Under an underwater vehicle, a hinged wire frame forms the mouth of a litter net. This part joins the frame's two legs and lets a crank close it.

Datum: the hinge axis and the middle line, with the mouth shut.

- The frame is 4 mm hard spring wire, which heat would soften. Its legs are 76 mm apart and turn outward at the hinge through 8 mm bends.
- The frame pivots in two skids whose inner faces are 100 mm apart.
- The hull's lugs that carry the skids stand inside them, 82 mm apart, from 6.5 to 19.5 mm ahead of the axis. They reach down to 3.5 mm below it, so keep between them.
- A matching bar closes over the wire with two M4 screws, 67 mm apart and 7 mm ahead of the axis.
- The crank pin presses down 29 mm behind the axis, from the middle line to 8 mm to port. The crank's arm moves just beyond, so keep clear of it.
- When open, the mouth is stopped by a post 40 mm behind the axis. A snag puts 340 N on it there.
- It works in river water and grit. Ten a year.

Welding would soften the spring wire, so the lever is the lower half of a clamp: a flat 5 mm plate under both legs, with two threaded M4 holes. Ears reach out along the pivots to 1 mm from each skid, gripping the wire beyond its bends so that the legs can't twist.

Behind the axis a tongue 12 mm wide runs to 40 mm, under the crank pin and onto the stop. Its edge lies 2 mm from the crank's arm, so the 1 mm side float never lets them touch.

The snag sizes the tongue. Where it narrows to 12 mm, 16 mm behind the axis, 340 N acts on a 24 mm lever: 340 × 24 / (12 × 5² / 6) = 163 MPa, below the yield of 316 stainless but without much to spare. Toward the clamp it widens to 22 mm, as the bending moment grows. Laser cutting gives the outline from plate; all corners are rounded 2.5 mm, and the piece is painted.

The part in build123d (millimetres):

```python
"""Net lever.

x runs aft, y to starboard from the middle line, and z up from the plate's underside. The hinge axis lies at x = 432, z = 7. The rails are the skids.
"""

from build123d import *

PORT, STARBOARD = -1, 1
SIDES = (PORT, STARBOARD)
RAIL_Y = 50
RAIL_T = 5
LEVER_X, LEVER_W, TONGUE_NECK, TONGUE_END, TONGUE_W, TONGUE_ROOT = (414, 436), 80, 448, 472, 12, 22  # cut from the rails' plate
LEVER_FLOAT = 1
LEVER_EAR_X, LEVER_EAR_Y = 429, RAIL_Y - LEVER_FLOAT  # ears grip the frame's pivots next to the rails, so that its legs can't twist
CLAMP_SCREWS = [(sum(LEVER_X) / 2, side * 33.5) for side in SIDES]  # a bar clamps the frame to the lever, since a weld would soften it


def bore(places, d, depth, lead=0):
    """Sinks a hole at each place into the part that is being built, with a lead-in at its mouth."""
    mouth = [(d / 2, -lead), (d / 2 + lead, 0)] if lead else [(d / 2, 0)]
    with Locations(*places):
        add(turned([(0, 0), (0, -depth), (d / 2, -depth), *mouth]), mode=Mode.SUBTRACT)


def turned(profile):
    """A solid of revolution about z, from (radius, z) corners."""
    with BuildPart() as body:
        with BuildSketch(Plane.XZ):
            Polygon(*profile, align=None)
        revolve(axis=Axis.Z)
    return body.part


def cross_bar(*tongue):
    """A plate across both legs of the frame, with an ear at each pivot and the starboard corners of a tongue."""
    fore, aft = LEVER_X
    half = [(fore, LEVER_W / 2), (LEVER_EAR_X, LEVER_W / 2), (LEVER_EAR_X, LEVER_EAR_Y), (aft, LEVER_EAR_Y), *tongue]
    with BuildPart() as bar:
        with BuildSketch() as flat:
            Polygon(*[(x, -y) for x, y in half], *half[::-1], align=None)
            fillet(flat.vertices(), RAIL_T / 2)
        extrude(amount=RAIL_T)
    return bar.part


def make_lever_blank():
    """It lies under the frame, and its tongue reaches aft under the crank."""
    return cross_bar((LEVER_X[1], TONGUE_ROOT / 2), (TONGUE_NECK, TONGUE_W / 2), (TONGUE_END, TONGUE_W / 2))


with BuildPart() as lever:
    add(make_lever_blank())
    bore([Pos(x, y, RAIL_T) for x, y in CLAMP_SCREWS], 4, RAIL_T)

result = lever.part
```
